Behind the radiator of a diesel robot, a door must let out 1.7 m3/s of hot air and open for service. Its frame has an opening 704 mm wide and 694 high, with 43 mm cut corners; the centre is the datum. The radiator's core spans 325 mm to either side, from 334 below to 309 above. Two hinges grip the left edge at 271 mm below and 269 above, each with a foot that reaches 15 mm in from the edge. A latch sits 297 mm right and 4 down: its front is 72 × 98 mm, its body 56 × 66, and its two M4 screws lie 41 mm above and below. A slotted grille is welded behind to keep hands and debris out. Yearly need: 30.

The air decides the shape: the door is little more than a frame for its grille. It is one flat piece of 2 mm DC01, 700 × 690 mm, with a 2 mm gap to its frame all round.

Three windows open about 0.35 m2, so 1.7 m3/s leaves at some 5 m/s before the grille takes its share. The border is 16 mm at the sides, just wide enough for the hinges' feet. Two cross bars, 56 and 52 mm high, tie the sides together.

The middle window ends 223 mm right of centre, because the latch needs solid sheet beside it. The latch's cut-out is 58 × 68 mm, with two 4.5 mm screw holes. So thin a frame would twist alone; the grille, welded to borders and bars, makes it stiff. Laser cutting takes all of it from the sheet in one pass.

CAD program (CadQuery, mm):

```python
"""Rear door. Seen from outside, y runs to the right and z up; the centre of the frame's opening is at y = 0, z = 721, and the door's outer face at x = 0."""

import cadquery as cq

SIDES = (-1, 1)  # below and above the latch's middle
CLEAR = {4: 4.5, 5: 5.5, 6: 6.6, 8: 9, 10: 11, 12: 13.5, 16: 17.5, 20: 22}  # ISO 273 medium
SKIN = 2
DOOR, DOOR_CORNER = (-350, 350, 376, 1066), 42
DOOR_WINDOWS = ((-334, 334, 830, 1049), (-334, 223, 662, 774), (-334, 334, 393, 610))
LATCH, LATCH_SIZE = (297, 717), (72, 98)


def pane(x0, x1, y0, y1, low=0, high=0):
    """A rectangle, with its lower and upper corners cut off."""
    bottom = [(x0, y0 + low), (x0 + low, y0), (x1 - low, y0), (x1, y0 + low)] if low else [(x0, y0), (x1, y0)]
    top = [(x1, y1 - high), (x1 - high, y1), (x0 + high, y1), (x0, y1 - high)] if high else [(x1, y1), (x0, y1)]
    return bottom + top


LATCH_SCREWS = [(LATCH[0], LATCH[1] + s * (LATCH_SIZE[1] / 2 - 8)) for s in SIDES]

corner = DOOR_CORNER - 9
part = cq.Workplane("YZ").polyline(pane(*DOOR, DOOR_CORNER, DOOR_CORNER)).close()
for window, corners in zip(DOOR_WINDOWS, ((0, corner), (0, 0), (corner, 0))):
    part = part.polyline(pane(*window, *corners)).close()

result = (
    part.pushPoints([LATCH])
    .rect(LATCH_SIZE[0] - 14, LATCH_SIZE[1] - 30)
    .pushPoints(LATCH_SCREWS)
    .circle(CLEAR[4] / 2)
    .extrude(-SKIN)
)
```
